Rear half of a relay socket, carrying the live parts and gripping the rail. Datum: plug axis, socket back z = 0, x across the rail.

- Rail: 35 wide, 1 thick, front face at z 4.3.
- Rail catch at +x: slider 29.2 wide, top z 4.2, 2.3 stroke, pushed inward by a 2.8 mm spring on axis z 2.75; two teeth, 6 wide at y ±7.4, rise to z 5.3 and end the stroke.
- Terminals at x ±28.75, y ±8.8 and ±19.2: nuts 5.3 square x 3.6, tops z 11.5; screw tips reach z 6.4; 0.8 N m.
- Eight contacts: feet z 7.9, lands z 11.5, 1.5 mm locating holes at ±14.8/±8.8, ±21.4/±8.8, ±9.7/±14.4, ±21.4/±18.8.
- Hooks 3 thick, 2.4 mm stubs at x ±27, z 11; they must stay where set.
- Front cover (the body): catch ledges at x ±15.1, y ±22.6, tops z 15.8; a spigot enters the plate 1.2 deep, its hub 12.8 across, with webs 1 thick between the contacts and a lug 2.7 wide at +x.
- Plug post 8 mm, tip down to z 4.5.
- M4 panel screws at y ±20.
- 240 V, V-0, 55 °C; straight-pull mould.
- 300,000 a year.

Everything live must stand clear of the rail, so a 2.3 mm plate separates them and the rest grows from its two sides. It is injection moulded in PBT-GF30 V0 for stiffness at 55 °C.

In front, eight pedestals hold the nuts in 5.5 mm pockets with walls of about 1.2 mm at the sides, and wells clear the screw tips. Plinths support the contact feet, and 1.3 mm pegs place the strips. The hooks' eyes are 2.32 mm wide, so they pinch the 2.4 mm stubs. They open forward, along the mould's pull.

Behind, three fixed lips reach 1.5 mm under the rail. Windows through the plate let steel form them without side cores. Two guides carry the slider, and a small nib locates its spring.

Four snap arms, 6 x 1.1 mm with flared roots, take the cover. Their 0.55 mm barbs cost 1.0 % strain over 9.3 mm. Bearers beside the panel holes carry the screw load straight to the panel.

The model, in FreeCAD:

```python
"""Base."""

import math
import FreeCAD as App
import Part
from FreeCAD import Vector

LENGTH = 70
WIDTH = 50
SEAM, DECK = 4.3, 6.6  # underside and top of the base plate
DRAFT, SHUT_OFF = 0.5, 3  # degrees on walls, and where steel shuts on steel
SIDE_WALL, WALL, WEB, ROOF, SNUG, PLAY, SLACK = 1.6, 1.2, 1.0, 17.5, 0.1, 0.2, 0.3
INSIDE_Y = WIDTH / 2 - SIDE_WALL
MOUNT_PITCH, MOUNT_D = 40, 4.5  # two M4 panel screws
BAY_W = 7.9
BAY_YS = (8.8, 19.2)
SLOT_X = 11.4
SHELF = 12.3
WINDOW_X = 15.1
WINDOW_Y = 22.6
LEDGE_Y = 22.6
LEDGE_TOP = 15.8
BARB = 0.55
BARB_H = 1.3
BARB_W = 3.4
ARM_Y, ARM_W, ARM_T, ARM_LEAN = 22.4, 6, 1.1, 0.1
BARB_Z = LEDGE_TOP + SNUG  # overtravel, so that every barb drops in
HUB_R = 6.4
SPIGOT_H, SPIGOT_R = 1.2, 15.5  # hub and webs reach into the base: over 5.5 of air and 6.3 of creepage between poles
PIN_CIRCLE = 17.45
BORE = 8.4
KEY_W = 2.7
COUNTERBORE = 11
CHANNEL = 35.4
HEEL_X = 30.5
SOLE = 0.3
POST_X = 7
POST = 3.9
RAIL_SLOT, CATCH, LIP_W, LIP_PITCH = 1.2, 1.5, 3.6, 14
CATCH_X, CATCH_TOP = CHANNEL / 2 - CATCH, SEAM - RAIL_SLOT
SLIDER_W = 29.2
STROKE = 2.3
GUIDE_XS = (21, 32)
GUIDE_W = 1.6
GUIDE_TOP = 1.8
TONGUE_X = 21
TONGUE_Y = 7.4
TONGUE_W = 6
TOOTH_L = 2
TOOTH_H = 1.1
SPRING_D = 2.8
SPRING_Z = 2.75
FIN_X = 30.5
FIN_L = 2.5
FIN_T = 1.1
NIB_L = 1
NIB_H = 1.2
POCKET_FLOOR = SPRING_Z - SPRING_D / 2 - SNUG
HOOK_T = 3
HOOK_TIP = -3.1
PIVOT_X = 27
STUB_D = 2.4
CRADLE_L = 6.2
CRADLE_W = 5.7
PIVOT_Z, PINCH = SHELF - SNUG - STUB_D / 2, 0.08  # the stubs are tight in their eyes, so an open hook stays open
RUN_YS = (BAY_YS[0], 18.8)
FOOT_Z = 7.9
LEAF_IN = 1.1
LEAF_OUT = 3.1
LEAF_FLOOR = 1.9
RELIEF = 0.6
FAN = 45
STEP_AT = LEAF_OUT + 2 * RELIEF  # here the strip climbs to its land's level, well clear of the rail
PINS = [Vector(PIN_CIRCLE / 2 * math.cos(math.radians(angle)), PIN_CIRCLE / 2 * math.sin(math.radians(angle)), 0)
        for angle in (22.5, 67.5)]
KNEES = [Vector(pin.x + y - pin.y, y, 0) for pin, y in zip(PINS, RUN_YS)]
PEG_D, PEG_AT, PEG_X = 1.3, 9, 21.4  # one peg so far along each strip, and one before its bay
INNER = 0
OUTER = 1
SCREW_X = 28.75
PEDESTAL_TOP = 11.5
PEDESTAL_L = 8.6
PEDESTAL_W = 7.9
NUT = 5.3
NUT_H = 3.6
NUT_R = 0.4
WELL_D = 4.2
WELL_FLOOR = 5.3
TERMINALS = [Vector(end * SCREW_X, side * BAY_YS[row], 0) for end, side, row in [  # terminals 1 to 8
    (1, 1, INNER), (1, 1, OUTER), (-1, 1, OUTER), (-1, 1, INNER), (-1, -1, INNER), (-1, -1, OUTER), (1, -1, OUTER), (1, -1, INNER)]]
ORIGIN, UP = Vector(0, 0, 0), Vector(0, 0, 1)


def pair(y):
    return [Vector(0, -y, 0), Vector(0, y, 0)]


def corners(x, y):
    return [Vector(i * x, j * y, 0) for i in (-1, 1) for j in (-1, 1)]


def at(places, shape):
    return [shape.translated(place) for place in places]


def inset(height, taper):
    return abs(height) * math.tan(math.radians(taper))


def band(x0, x1, width, z, height, taper=0, y=0):
    """A block on a rectangle from x0 to x1, up or down from z, narrowing by its taper."""
    a, b, d = abs(x1 - x0) / 2, width / 2, inset(height, taper)
    block = Part.makeWedge(-a, 0, -b, d - b, d - a, a, abs(height), b, b - d, a - d)
    block.Placement = App.Placement(Vector((x0 + x1) / 2, y, z),
                                    App.Rotation(Vector(1, 0, 0), math.copysign(90, height)))
    return block


def disc(radius, z, height, taper):
    """A round block, up or down from z, narrowing by its taper."""
    return Part.makeCone(radius, radius - inset(height, taper), abs(height),
                         Vector(0, 0, z), Vector(0, 0, math.copysign(1, height)))


def rounded(length, width, radius, z, height, taper):
    """A block with rounded corners, up or down from z, narrowing by its taper."""
    x, y = length / 2 - radius, width / 2 - radius
    outlines = []
    for r, level in ((radius, z), (radius - inset(height, taper), z + height)):
        centres = [(x, y), (-x, y), (-x, -y), (x, -y)]
        arcs = [Part.makeCircle(r, Vector(cx, cy, level), UP, 90 * i, 90 * i + 90)
                for i, (cx, cy) in enumerate(centres)]
        edges = []
        for arc, following in zip(arcs, arcs[1:] + arcs[:1]):
            start = arc.valueAt(arc.LastParameter)
            end = following.valueAt(following.FirstParameter)
            edges += [arc, Part.LineSegment(start, end).toShape()]
        outlines.append(Part.Wire(edges))
    return Part.makeLoft(outlines, True, True)


def spigot(play):
    """Plan of the hub and the webs between the contacts; a lug on the keyway's side lets the body on one way only."""
    plan = [Part.Face(Part.Wire(Part.makeCircle(HUB_R + play)))]
    width = WEB + 2 * play
    for angle, reach in ((0, SLOT_X - PLAY), (FAN, SPIGOT_R)):
        web = Part.makePlane(2 * (reach + play), width, Vector(-reach - play, -width / 2, 0))
        plan += [web.rotated(ORIGIN, UP, angle), web.rotated(ORIGIN, UP, angle + 90)]
    lug_w = KEY_W + 2 * play
    plan.append(Part.makePlane(WALL + 2 * play, lug_w, Vector(SLOT_X - PLAY - WALL - play, -lug_w / 2, 0)))
    return plan


def keyway(top, bottom):
    way = band(0, COUNTERBORE, KEY_W, top, bottom - top, DRAFT)
    return way.common(disc(COUNTERBORE / 2, top, bottom - top, DRAFT))


def lip_windows():
    # openings in the base plate over the rail lips, the slider's guides and the spring's nib
    lip = band(-CHANNEL / 2 - PLAY, -CATCH_X + 2 * PLAY, LIP_W + 3 * PLAY, DECK, CATCH_TOP - DECK, SHUT_OFF)
    guide = band(GUIDE_XS[0] - 2 * PLAY, GUIDE_XS[1] + 2 * PLAY, GUIDE_W + 3 * PLAY, DECK, GUIDE_TOP - DECK, SHUT_OFF)
    nib = band(FIN_X - NIB_L - 2 * PLAY, FIN_X + PLAY, FIN_T + 3 * PLAY, DECK, SPRING_Z + NIB_H / 2 - DECK, SHUT_OFF)
    return at([ORIGIN] + pair(LIP_PITCH), lip) + at(pair((SLIDER_W - GUIDE_W) / 2 + SLACK), guide) + [nib]


def at_snaps(width, *profile):
    """A (y, z) profile at each of the cover's catch ledges, its flanks leaning so that the mould's halves shut on them."""
    half = width / 2 + inset(BARB_Z - SEAM, SHUT_OFF)
    wedge = band(WINDOW_X - half, WINDOW_X + half, BAY_W, SEAM, ROOF - SEAM, SHUT_OFF, WINDOW_Y)
    points = [Vector(0, y, z) for y, z in profile]
    wedge = wedge.common(Part.Face(Part.makePolygon(points + points[:1])).extrude(Vector(LENGTH / 2, 0, 0)))
    wedges = [wedge, wedge.translated(Vector(-2 * WINDOW_X, 0, 0))]
    return wedges + [w.rotated(ORIGIN, UP, 180) for w in wedges]


def barb_reliefs():
    # notches in the plate's edge, through which the barbs are moulded
    return at_snaps(BARB_W, (ARM_Y, SEAM), (WIDTH / 2 + WEB, SEAM), (WIDTH / 2, BARB_Z), (ARM_Y + ARM_LEAN, BARB_Z), (ARM_Y, DECK))


def stop_pockets():
    # pockets under the base plate in which the slider's teeth run
    return at(pair(TONGUE_Y), band(TONGUE_X - 2 * PLAY, TONGUE_X + TOOTH_L + STROKE, TONGUE_W + 4 * SLACK,
                                   SEAM, TOOTH_H + PLAY))


guide_y = SLIDER_W / 2 + SLACK
base = band(-LENGTH / 2, LENGTH / 2, 2 * (INSIDE_Y - PLAY), SEAM, DECK - SEAM, DRAFT)

# feet beside the rail channel, with a heel at each corner
foot_x, foot_y = (LENGTH + CHANNEL) / 4, (WIDTH / 2 + guide_y) / 2
foot_l, foot_w = (LENGTH - CHANNEL) / 2, WIDTH / 2 - guide_y
feet = at(pair(foot_y), band(CHANNEL / 2, LENGTH / 2, foot_w, SEAM, -SEAM, DRAFT))
feet.append(band(-CHANNEL / 2, -LENGTH / 2, WIDTH, SEAM, -SEAM, DRAFT))
base = base.fuse(feet)
base = base.cut([band(-HEEL_X, HEEL_X, WIDTH, 0, SOLE), band(-LENGTH / 2, LENGTH / 2, 2 * guide_y, 0, SOLE)])
coring = at(corners(foot_x, foot_y),
            rounded(foot_l - 2 * SIDE_WALL, foot_w - 2 * SIDE_WALL, 0.8, 0, SEAM, DRAFT))
coring += at([Vector(-foot_x, 0, 0)], rounded(foot_l - 2 * SIDE_WALL, 2 * guide_y, 0.8, 0, SEAM, DRAFT))
base = base.cut(coring)

# posts and ribs that stand in the rail's trough
posts = at(corners(POST_X, (WIDTH - POST) / 2), band(-POST / 2, POST / 2, POST, SEAM, -SEAM, DRAFT))
ribs = [band(x - WALL / 2, x + WALL / 2, WIDTH - POST, SEAM, -3, DRAFT) for x in (-POST_X, POST_X)]
base = base.fuse(posts + ribs)

# bearers carry the panel screws' load down to the panel
base = base.fuse(at(pair((MOUNT_PITCH - MOUNT_D) / 2 - WEB), band(-POST_X, POST_X, SIDE_WALL, SEAM, -SEAM, DRAFT)))

# keyed cup under the plug's post, and grooves for the body's spigot
base = base.fuse(disc(POST_X, SEAM, -WALL, DRAFT))
base = base.cut(disc(BORE / 2, DECK, SEAM - PLAY - DECK, DRAFT))
base = base.cut(keyway(DECK, SEAM - PLAY))
groove = SPIGOT_H + SNUG
base = base.cut([face.extrude(Vector(0, 0, groove)) for face in
                 [f.translated(Vector(0, 0, DECK - groove)) for f in spigot(SNUG)]])

# fixed rail lips; guides, spring seat and stop pockets for the slider
root = -CHANNEL / 2 - PLAY
outline = [Vector(x, -LIP_W / 2, z) for x, z in [
    (root, SOLE), (-CATCH_X - 1, SOLE), (-CATCH_X, SOLE + 1), (-CATCH_X, CATCH_TOP - 0.3),
    (-CATCH_X - 0.3, CATCH_TOP), (root, CATCH_TOP), (root, SOLE)]]
lip = Part.Face(Part.makePolygon(outline)).extrude(Vector(0, LIP_W, 0))
base = base.fuse(at([ORIGIN] + pair(LIP_PITCH), lip))
base = base.fuse(at(pair(guide_y), band(*GUIDE_XS, 2 * GUIDE_W, SOLE, GUIDE_TOP - SOLE)))
base = base.fuse([band(FIN_X, FIN_X + FIN_L, FIN_T, SEAM, POCKET_FLOOR + PLAY - SEAM),
                  band(FIN_X - NIB_L, FIN_X + NIB_L, FIN_T, SPRING_Z - NIB_H / 2, NIB_H)])
base = base.cut(lip_windows())
base = base.cut(stop_pockets())

# pedestals with nut pockets and wells for the screws' tips
base = base.fuse(at(TERMINALS, band(-PEDESTAL_L / 2, PEDESTAL_L / 2, PEDESTAL_W, DECK, PEDESTAL_TOP - DECK, DRAFT)))
base = base.cut(at(TERMINALS, rounded(NUT + PLAY, NUT + PLAY, NUT_R, PEDESTAL_TOP, -NUT_H - PLAY, DRAFT)))
base = base.cut(at(TERMINALS, disc(WELL_D / 2, PEDESTAL_TOP, WELL_FLOOR - PEDESTAL_TOP, DRAFT)))

# under each strip a plinth for the leaves, and two posts with pegs that place it
plinth = band(-LEAF_IN, STEP_AT, LEAF_FLOOR, DECK, FOOT_Z - DECK).rotated(ORIGIN, UP, FAN)
base = base.fuse([p.rotated(ORIGIN, UP, turn) for p in at(PINS, plinth) for turn in (0, 90, 180, 270)])
pegs = []
for pin, knee in zip(PINS, KNEES):
    run = (knee - pin).Length
    if run > PEG_AT:
        peg = pin + (knee - pin) * (PEG_AT / run)
    else:
        peg = knee + Vector(PEG_AT - run, 0, 0)
    pegs += corners(peg.x, peg.y) + corners(PEG_X, knee.y)
base = base.fuse(at(pegs, disc(PEG_D / 2 + 0.5, DECK, PEDESTAL_TOP - DECK, DRAFT)))
base = base.fuse(at(pegs, disc(PEG_D / 2, PEDESTAL_TOP, WALL, SHUT_OFF)))

# cradles whose eyes pinch the hooks' stubs, and rests for their noses
cradle_top, pivots = SHELF - SLACK, [Vector(PIVOT_X, 0, 0), Vector(-PIVOT_X, 0, 0)]
cheek = band(-CRADLE_L / 2, CRADLE_L / 2, (CRADLE_W - HOOK_T - SLACK) / 2, DECK, cradle_top - DECK, DRAFT)
base = base.fuse(at(corners(PIVOT_X, (CRADLE_W + HOOK_T + SLACK) / 4), cheek))
eye_r, mouth = (STUB_D - PINCH) / 2, STUB_D / 2 + SLACK
side = -CRADLE_W / 2
throat = Part.makePolygon([Vector(x, side, z) for x, z in [
    (eye_r, PIVOT_Z), (eye_r, cradle_top - mouth + eye_r), (mouth + 1, cradle_top + 1),
    (-mouth - 1, cradle_top + 1), (-eye_r, cradle_top - mouth + eye_r), (-eye_r, PIVOT_Z)]])
seat = Part.Arc(Vector(-eye_r, side, PIVOT_Z), Vector(0, side, PIVOT_Z - eye_r), Vector(eye_r, side, PIVOT_Z)).toShape()
eye = Part.Face(Part.Wire([seat] + throat.Edges)).extrude(Vector(0, CRADLE_W, 0))
base = base.cut(at(pivots, eye))
base = base.fuse([band(end * (SLOT_X + 2), end * (SLOT_X + 4), SIDE_WALL, DECK, PIVOT_Z + HOOK_TIP - DECK)
                  for end in (1, -1)])

# snap arms, each a broad stem with a flared root and a barb in its middle
back = [(ARM_Y - ARM_T + ARM_LEAN, BARB_Z + BARB_H), (ARM_Y - ARM_T, DECK + WEB), (ARM_Y - ARM_T - SLACK, DECK)]
base = base.fuse(at_snaps(ARM_W, *back, (ARM_Y + SLACK, DECK), (ARM_Y, DECK + WEB), (ARM_Y - ARM_LEAN, BARB_Z + BARB_H)))
base = base.cut(barb_reliefs())
base = base.fuse(at_snaps(BARB_W, *back, (ARM_Y, DECK), (ARM_Y + ARM_LEAN, BARB_Z), (LEDGE_Y + BARB, BARB_Z),
                          (LEDGE_Y + BARB, BARB_Z + SLACK), (LEDGE_Y, BARB_Z + BARB_H)))

base = base.cut(at(pair(MOUNT_PITCH / 2), Part.makeCylinder(MOUNT_D / 2, ROOF)))

result = base.removeSplitter()
Part.show(result)
```
